- Dark goggles in the face of a robot figure, through which two red eyes shine. Datum: the eye line, and the plane where the head's front and back shells meet.
- The face is a 3 mm ABS shell, about 202 mm wide inside and 109 mm deep. The part lies behind a window in it.
- Window: from 46 mm above the eye line to 51 mm below, about 193 mm wide at the temples, with a notch over the nose.
- Eyes: upright ovals, 30 x 42 mm, 39 mm to each side. A red diffusing strip, 122 x 56 mm, lies behind both, with small lamps further back.
- A flat plate stands across the face, 3 mm ahead of the datum plane.
- The inside of the head mustn't show, nor the window's edge look unfinished.
- Wiped daily with a damp cloth.
- 150 a year.

The goggles should look like one dark, glossy surface that follows the face. Smoked acrylic sheet has the gloss without paint. It is heat-formed to the shell's inside, with 0.2 mm left for adhesive, and bonded from behind, so the window's routed edge frames it.

It carries no load, so 2 mm is enough. Top and bottom are straight cuts 9 to 10 mm beyond the window's highest and lowest points, which makes it 116 mm high. The nose notch needs no cut of its own, because the shell in front covers it. At the sides it runs back to 20 mm ahead of the head's seam. At the temples the window's edge on the shell's inside lies about 31 mm ahead of the seam, so the lap there is about 11 mm. Sides that ended at 30 mm would lap it by only about 1 mm, too little to bond or to hide a trim that comes out short. The plate behind is still 17 mm away.

Dark acrylic would swallow most of the lamps' light. The two eyes are therefore routed right through as 30 x 42 mm ovals, and the red strip behind closes them.

The part in CadQuery (millimetres):

```python
"""Visor. Dark acrylic, bonded behind the face; the eyes shine through two windows.

Z is the height above the robot's floor, with the eye line at 1501; y = 0 is the head's seam, and the face looks toward -Y.
"""

import math
import cadquery as cq

WALL = 3
DRAFT = 2                   # of the forming tools
TRIM = 6                    # a half shell is formed this far past its seam, and trimmed
BOND = 0.2                  # glue line
HEAD_TOP, HEAD_WIDEST_Z, HEAD_BOTTOM = 1650, 1535, 1384
HEAD_HALF, FACE_DEPTH = 104, 112
CROWN_FULL, JAW_FULL, CHIN_FULL, FACE_FULL = 2.7, 2.3, 4.5, 2.3
VISOR_EDGE = [(0, 1547), (97, 1533), (90, 1490), (74, 1452), (48, 1451), (24, 1460), (0, 1465)]
VISOR_WALL, VISOR_LAP, VISOR_BACK_Y = 2, 10, -20    # at the temples the window's edge lies at y = -31
EYE_X, EYE_Z, EYE_W, EYE_H = 39, 1501, 30, 42
FAR = 2000


def tan(degrees):
    return math.tan(math.radians(degrees))


def superellipse(angle, full):
    c, s = math.cos(angle), math.sin(angle)
    r = (abs(c) ** full + abs(s) ** full) ** (-1 / full)
    return r * c, r * s


def half_skin(rows, full, wall):
    """One side of a shell as a solid, lying wall under the outside.

    rows: (way along, half width, depth above the seam). The skin turns over into a cap at both ends.
    """
    steps, lean = 9, tan(DRAFT)
    middle, reach = (rows[0][0] + rows[-1][0]) / 2, (rows[-1][0] - rows[0][0]) / 2

    def spot(row, angle):
        way, half, depth = row
        c, s = superellipse(angle, full)
        height = (depth + TRIM) * s - TRIM
        return cq.Vector(way, (half - lean * height) * c, height)

    wires = []
    for i, row in enumerate(rows):
        before, after, points = rows[max(i - 1, 0)], rows[min(i + 1, len(rows) - 1)], []
        for k in range(steps + 1):
            angle = math.pi / 2 * k / steps
            round_way = spot(row, angle + 0.001) - spot(row, angle - 0.001) if k < steps else cq.Vector(0, -1, 0)
            inward = round_way.cross(spot(after, angle) - spot(before, angle)).normalized() * wall
            way, across, height = (spot(row, angle) - inward).toTuple()
            if i == 0:
                way = row[0] + wall
            elif i == len(rows) - 1:
                way = row[0] - wall
            if k == 0:
                height = -TRIM
            points.append((way - lean * height * (way - middle) / reach, across, height))
        one, other = ([cq.Vector(side * a, -h, w) for w, a, h in points] for side in (1, -1))
        arch = cq.Edge.makeSpline(one + other[-2::-1], parameters=list(range(2 * steps + 1)))
        wires.append(cq.Wire.assembleEdges([arch, cq.Edge.makeLine(other[0], one[0])]))
    return cq.Workplane(obj=cq.Solid.makeLoft(wires))


def head_skin(wall=0):
    """The face side of an egg with a forward chin."""
    rows = []
    for k in range(-14, 15):
        u = math.sin(math.radians(88 * k / 14))
        z = HEAD_WIDEST_Z + u * (HEAD_TOP - HEAD_WIDEST_Z if u > 0 else HEAD_WIDEST_Z - HEAD_BOTTOM)
        swell = lambda full: math.sqrt(1 - abs(u) ** full)
        rows.append((z, HEAD_HALF * swell(CROWN_FULL if u > 0 else JAW_FULL),
                     (FACE_DEPTH + TRIM) * swell(CROWN_FULL if u > 0 else CHIN_FULL) - TRIM))
    return half_skin(rows, FACE_FULL, wall)


low, high = VISOR_EDGE[4][1] - VISOR_LAP, VISOR_EDGE[0][1] + VISOR_LAP
eyes = (
    cq.Workplane("XZ")
    .pushPoints([(-EYE_X, EYE_Z), (EYE_X, EYE_Z)])
    .slot2D(EYE_H, EYE_W, 90)
    .extrude(FAR)
)
visor = (
    cq.Workplane("XY", origin=(0, VISOR_BACK_Y - 100, low))
    .box(FAR, 200, high - low, centered=(True, True, False))
    .intersect(head_skin(WALL + BOND))
    .cut(head_skin(WALL + BOND + VISOR_WALL))
    .cut(eyes)
)

result = visor
```
